In the nose of a delivery robot a horizontal slot lets a laser scanner look out. This part is the slot's lower face. Origin: middle of the base; x rearward, y sideways.

- It fits inside a steel skin 1.2 mm thick, 550 x 372 mm outside, with R20 front corners, level with the skin's upper edge.
- The slot's back wall, 1.2 mm sheet, stands on it. Its front face runs across at x −165 for y ±46, then back at 45° to the skin at x −26.
- Two posts stand below, with tops 31.8 x 19 mm centred at (−116, ±80) and an M5 thread in each. Their position varies by 1.5 mm. The gap over each, 0 to 2 mm, is measured and filled with shims as large as the post's top.
- The posts take about 300 N in all from the wall.
- The scanner, 82 mm across, comes up through it at (−215, 0). A rubber ring, 98 mm outside, is stuck underneath.
- Drinks may run in; it is wiped daily.
- 1,000 a year.

A flat plate does all of this, so it is laser-cut from 1.21 mm DC01, the skin's own thickness, which suits the weld between them. White powder covers it after welding.

The outline follows the inside of the skin round the nose. Its rear edge runs 4 mm behind the wall's front face, so the wall stands fully on metal, even if it is set a little too far back.

The post screws lie behind the wall, where nobody sees them. Two rounded tabs, 18 mm wide, reach back to them, with 8 mm holes that allow the 1.5 mm of error round an M5. A washer of 15 x 2 mm bridges each hole, as the screw's head alone would miss its rim on one side. At worst the washer comes within 0.2 mm of the wall's back, so the wall is welded from the slot's side, in one unbroken seam. If the seam changed sides at the screws, drinks could creep under the wall and come out behind it. The wall itself crosses a corner of each post's top, so its load goes down into the post without having to bend the tab.

The scanner's hole is 85 mm, 1.5 mm clear all round. The rubber ring below closes that gap against spills.

CAD program (build123d, mm):

```python
"""Slot floor."""

import math
from build123d import *

SKIN_T = 1.21
FLOAT = {4: 7, 5: 8, 6: 8}  # wide holes where the welded skin meets the posts, by thread
SIDES = (-1, 1)
BASE_L, BASE_W, NOSE_R = 550, 372, 20
REAR = BASE_L / 2
SIDE = BASE_W / 2
SLOT_END = -26
SLOT_APEX = -165
SLOT_LEDGE = 4
NOSE_POST_X, NOSE_POST_Y, NOSE_TAB, POST_CAP_THREAD = -116, 80, 18, 5  # two posts take the nose's load
NOSE_POSTS = [(NOSE_POST_X, s * NOSE_POST_Y) for s in SIDES]
LIDAR_X = -215
LIDAR_BASE_D = 82


def drill(places, d, plane=Plane.XY, depth=None):
    """Holes square to a plane: right through, or so deep each way."""
    with Locations(*[plane.location * Location(p) for p in places]):
        Cylinder(d / 2, 2 * (depth or 2000), mode=Mode.SUBTRACT)


def plan(inset):
    """Outline of the base, so far inside its skin."""
    with BuildSketch() as outline:
        Rectangle(BASE_L - 2 * inset, BASE_W - 2 * inset)
        fillet(outline.vertices().group_by(Axis.X)[0], NOSE_R - inset)
    return outline.sketch.face()


def slot_line(back=0):
    """The slot's back wall in plan, at 45 degrees to the sides, so far behind its face."""
    inner, shift = SIDE - SKIN_T, back * math.sqrt(2)
    flat = inner - (SLOT_END + shift - SLOT_APEX - back)
    return [(SLOT_END + shift, -inner), (SLOT_APEX + back, -flat), (SLOT_APEX + back, flat), (SLOT_END + shift, inner)]


def slot_plate():
    with BuildSketch() as outline:
        add(plan(SKIN_T))
        Polygon((REAR, SIDE), *slot_line(SLOT_LEDGE)[::-1], (REAR, -SIDE), align=None, mode=Mode.SUBTRACT)
    return outline.sketch.faces().sort_by(SortBy.AREA)[-1]


with BuildPart() as plate:
    extrude(slot_plate(), SKIN_T, dir=(0, 0, 1))
    with BuildSketch():  # tabs behind the wall, on the nose posts
        for s, (x, y) in zip(SIDES, NOSE_POSTS):
            SlotCenterPoint((x - NOSE_TAB / 2, y + s * NOSE_TAB / 2), (x, y), NOSE_TAB)
    extrude(amount=SKIN_T)
    drill(NOSE_POSTS, FLOAT[POST_CAP_THREAD])
    drill([(LIDAR_X, 0)], LIDAR_BASE_D + 3)

result = plate.part
```
